- Job: shows a green "ready" light in the front of a benchtop laboratory instrument. Users stand, so they look at it from above as well as from the front.
- Opening: a round-ended slot, 24 mm long and 6 mm high, through a moulded panel with a 3 mm wall. The wall leans back about 10° here; the window stands upright in it, with its front about 1.5 mm behind the panel's face at mid-height. The slot's centre is the datum.
- Behind it: a clear light guide is bonded to the back, centred on the datum. Its end is 20 mm wide and 5 mm high, and all the light arrives through it, running straight forward.
- With the lamp off, the opening should look dark and the guide shouldn't show.
- Load: a fingertip and a cleaning cloth. It must not fall inward or out.
- Indoors, 15 to 30 °C.
- 1,500 a year.

Light that arrives straight from a guide would be seen only from straight ahead. The window therefore has to scatter it, and also hide what lies behind. Frosted, smoked acrylic does both in one piece: the frosting spreads the green light upward to a standing user, and the smoke tint looks dark when the lamp is off. The frosted face must be the front one: on the back, the guide's adhesive would fill the frosting, and the light would run straight on.

The shape is a plain round-ended plate, laser-cut from 3 mm sheet, the thickness of the panel's wall. It measures 23.7 x 5.7 mm, which leaves 0.15 mm all round in the slot for adhesive. A gap of 0.05 mm would be too tight: laser cutting and moulding each vary by about 0.1 mm, so a window meant to be 23.9 mm long could come out at 24.0 mm and meet a slot of 23.9 mm. At 23.7 mm, the longest window is 23.8 mm and still goes in. The flat back takes the guide's whole 20 x 5 mm end with a margin on every side. Clips or a flange would add nothing, since bonding holds against a fingertip: about 1.5 mm of the edge's depth lies in the slot, or some 80 mm² in all, and a hard push of 50 N puts only 0.6 MPa on it.

The part in build123d (millimetres):

```python
"""Status window."""

from build123d import *

WALL = 3
STATUS_W = 24
STATUS_H = 6


def obround(a, b, width):
    """A slot between the centres a and b."""
    a, b = Vector(*a), Vector(*b)
    along = (b - a).normalized() * width / 2
    side = Vector(-along.Y, along.X)
    return Face(Wire([Edge.make_line(a - side, b - side), Edge.make_three_point_arc(b - side, b + along, b + side),
                      Edge.make_line(b + side, a + side), Edge.make_three_point_arc(a + side, a - along, a - side)]))


half = (STATUS_W - STATUS_H) / 2
with BuildPart() as window:
    extrude(obround((-half, 0), (half, 0), STATUS_H - 0.3), WALL)  # 0.15 all round in the slot, for adhesive

result = window.part
```
